Needed: the axle of a small leg hinge, 80 a year. Origin at the hinge's centre, z along the axle.

- One link holds two ball bearings, 10 mm bore and 3 mm wide, starting at z -1.4 and 4.5 mm. Their inner rings are 11.8 mm across outside; the outer rings begin at 11.9 mm.
- The other link has a reamed 10.02 mm socket from z -1.4 mm down. It ends in a 118° drill cone, cut off at z -7.4 mm, where it is 4.4 mm across.
- Below that floor lies a 4 mm long M3 thread. An M3 x 16 button-head screw, head 5.7 x 1.65 mm, comes from the +z side.
- A rubber cover lies over the hinge, so nothing sharp or high may stand beyond z 9 mm.
- Load: 300 N across the axle at z 0, with a tilting moment of 1.2 N m. It swings slowly through 70°.

At the socket's mouth the pin bends with 1.2 N m + 300 N x 1.4 mm = 1.6 N m. A 10 mm pin with a 3.4 mm bore has a section modulus of 97 mm³, so the stress is about 17 MPa. Aluminium 6061-T6 bears that easily and saves weight against steel.

The pin is turned from bar, journal first, so the diameter that carries both bearings comes from one chucking. It is 9.99 mm: a close slip fit in the rings and the socket. Its end is coned to match the drill's point, and the screw draws it onto that cone, which removes play without a shoulder.

The head is 11.4 mm across, so it holds the inner ring and cannot rub on the outer one. It stands only 0.7 mm above the bearing. A counterbore 3.3 mm deep sinks the screw's head under the cover and leaves 3.7 mm of thread engaged.

CAD program (OpenSCAD, mm):

```openscad
// Pivot pin. Origin: the hinge's centre, z along its axis. It carries two 6700 bearings, and its screw draws it onto the drill cone in the other link's socket.

$fn = 96;
eps = 0.01;

tube_d = 15;
bearing = [10, 15, 3];                      // open 6700: bore, outside, width
boss_d = 11.4;
pin_d = bearing[0] - 0.01;
pin_end_y = -7.4;
pin_head_t = 0.7;
pin_sink = [6, 3.3];                        // diameter, depth
pin_end_d = 4.4;
pin_cone_y = pin_end_y + (bearing[0] - pin_end_d) / 2 / tan(118 / 2);   // the pin seats in the drill's cone
clear_3 = 3.4;                              // M3 clearance

top = tube_d / 2 + pin_head_t;
journal = pin_d / 2;

// A hole down from z = 0.
module hole(d, depth) {
    translate([0, 0, -depth])
        cylinder(d = d, h = depth + eps);
}

module pin() {
    difference() {
        rotate_extrude()
            polygon([
                [clear_3 / 2, pin_end_y],
                [pin_end_d / 2, pin_end_y],
                [journal, pin_cone_y],
                [journal, tube_d / 2],
                [boss_d / 2, tube_d / 2],
                [boss_d / 2, top],
                [clear_3 / 2, top]
            ]);
        translate([0, 0, top])
            hole(pin_sink[0], pin_sink[1]);
    }
}

pin();
```
